A fume enclosure's sash has two clear leaves, and this one hangs from a fixed strip and carries the other. In mm from the middle (y) and down from its upper hinge axis (s), the upper hinges take M4 screws at (±265, 20) and the lower ones, whose axis is at s 260, at (0, 240) and (±130, 240); the fixed strip ends 1 mm above the first axis, the other leaf begins 1 mm below the second, and when shut it rests on side walls whose outer faces are at y ±311. For loading, the other leaf folds up onto it and both, 3 kg with their centre at s 134, swing outward through 141 degrees, pushed by a hand at s 245; 400 a year are needed, for solvent vapour, mild detergent and 15 to 35 °C.

The leaf must be see-through, flat and light enough to lift by hand. Cast acrylic, 9.5 mm thick and cut on a router, gives 622 x 258 x 9.5 mm at 1.19 g/cm³, or 1.8 kg, and needs no tooling.

While both leaves are lifted, it works as a beam between hinges and hand. The moment is 29.5 x 134 x 111 / 245 = 1,800 N mm, and over the full width 1,800 / (622 x 9.5² / 6) = 0.2 MPa. Strength is no concern.

Its width brings both side edges to the walls' outer faces, so the walls' full thickness supports it.

Its upper and lower edges each stop 1 mm from a hinge axis, which makes 2 mm gaps to the neighbours. The M4 screws have 0.5 mm of play in their 5 mm holes, and even with that play used up on both sides of a hinge the edges don't touch. The corners are rounded to 3 mm.

The model, in CadQuery:

```python
"""Upper leaf."""

import cadquery as cq

HALF = 305  # to the inside of a side panel
PANEL = 6
LEAF, LEAF_GAP, LEAF_HOLE = 9.5, 2, 5
TOP_AXIS = 76
MID_AXIS = 336
TOP_HINGE_Y, MID_HINGE_Y = (-265, 265), (-130, 0, 130)
HINGE_SCREW = 20


def leaf(width, top, bottom, holes):
    """An acrylic leaf between two distances down the slope."""
    return (
        cq.Workplane("XY")
        .center(0, -(top + bottom) / 2)
        .rect(width, bottom - top)
        .extrude(LEAF)
        .edges("|Z")
        .fillet(3)
        .cut(
            cq.Workplane("XY")
            .pushPoints([(y, -s) for y, s in holes])
            .circle(LEAF_HOLE / 2)
            .extrude(LEAF)
        )
    )


span = MID_AXIS - TOP_AXIS
holes = [(y, HINGE_SCREW) for y in TOP_HINGE_Y] + [(y, span - HINGE_SCREW) for y in MID_HINGE_Y]

result = leaf(2 * (HALF + PANEL), LEAF_GAP / 2, span - LEAF_GAP / 2, holes)
```
